Raise a lidar above the flat top plate of a street robot. One per robot, 30 a year.

The lidar is 103.3 mm across and weighs 0.83 kg. Underneath it has a central 1/4-20 thread, 9 mm deep, and two 4 mm pin holes, 5.5 deep, set 88.9 mm apart across the robot. Its lead, 6 mm thick, leaves at the rear and must go down through a 44 mm hole in the plate, centred 10 mm behind the lidar's axis.

To look over its neighbours, the lidar's base must be 120 to 200 mm above the plate. The plate has four holes for M5 screws from below, 44 mm from the axis each way. Keep within 140 mm square. A passer-by may push the lidar with 200 N. Sun and rain; it is in plain view.

The shape goes from four screws in a square to a round instrument, hollow, with a way in for a lead. Printed PA12 makes that in one piece, and 30 a year wouldn't pay for a mould. It is primed and painted.

The base is 130 mm square with 36 mm corners. From 84 mm up it draws in to a nearly round 104 mm top, matching the lidar, at 148 mm. Walls are 5 mm measured level, which leaves 3.7 mm through the sloping corners between 84 and 104 mm up. A push of 200 N at about 184 mm height gives 37 N m, so each screw on the pulled side holds about 210 N. The screws bite in threaded inserts, in four 20 mm bosses.

The top is 8 mm thick, with a 6.8 mm hole for the lidar's screw and two 3.8 mm pins that stop it turning. An arch in the rear wall, 66 mm wide and 90 high, lets the lead in to the plate's hole.

CAD program (CadQuery, mm):

```python
"""Pedestal. Square below, round under the lidar, with an arch behind for its lead."""

import cadquery as cq

SIDES = (-1, 1)  # left, right
LIDAR_PINS = [(0, s * 88.9 / 2) for s in SIDES]
PEDESTAL_W, PEDESTAL_H, PEDESTAL_SCREWS = 130, 148, [(x, y) for x in (-44, 44) for y in (-44, 44)]


def level(z):
    return cq.Workplane("XY", origin=(0, 0, z))


def pad(w, r, z):
    """A square sketch with round corners, at height z."""
    return cq.Sketch().rect(w, w).vertices().fillet(r).moved(cq.Location(cq.Vector(0, 0, z)))


rows = [(0, PEDESTAL_W, 36), (84, PEDESTAL_W - 6, 36), (104, 108, 52), (PEDESTAL_H, 104, 51)]  # height, width, corner

outside = cq.Workplane("XY").placeSketch(*[pad(w, r, z) for z, w, r in rows]).loft(ruled=True)
inside = (
    cq.Workplane("XY")
    .placeSketch(*[pad(w - 10, r - 5, min(z, PEDESTAL_H - 8)) for z, w, r in rows])
    .loft(ruled=True)
)
posts = level(0).pushPoints(PEDESTAL_SCREWS).circle(20 / 2).extrude(14)
screw_holes = level(0).pushPoints(PEDESTAL_SCREWS).circle(6 / 2).extrude(10)
arch = (
    cq.Workplane("YZ", origin=(30, 0, 90 / 2))
    .rect(66, 90)
    .extrude(45)
    .edges("|X and >Z")
    .fillet(32)
)
lidar_hole = level(PEDESTAL_H).circle(6.8 / 2).extrude(-8)  # for the lidar's 1/4-20 screw
pins = level(PEDESTAL_H).pushPoints(LIDAR_PINS).circle(3.8 / 2).extrude(4)

result = (
    outside.cut(inside)
    .union(posts)
    .cut(screw_holes)
    .cut(arch)
    .cut(lidar_hole)
    .union(pins)
)
```
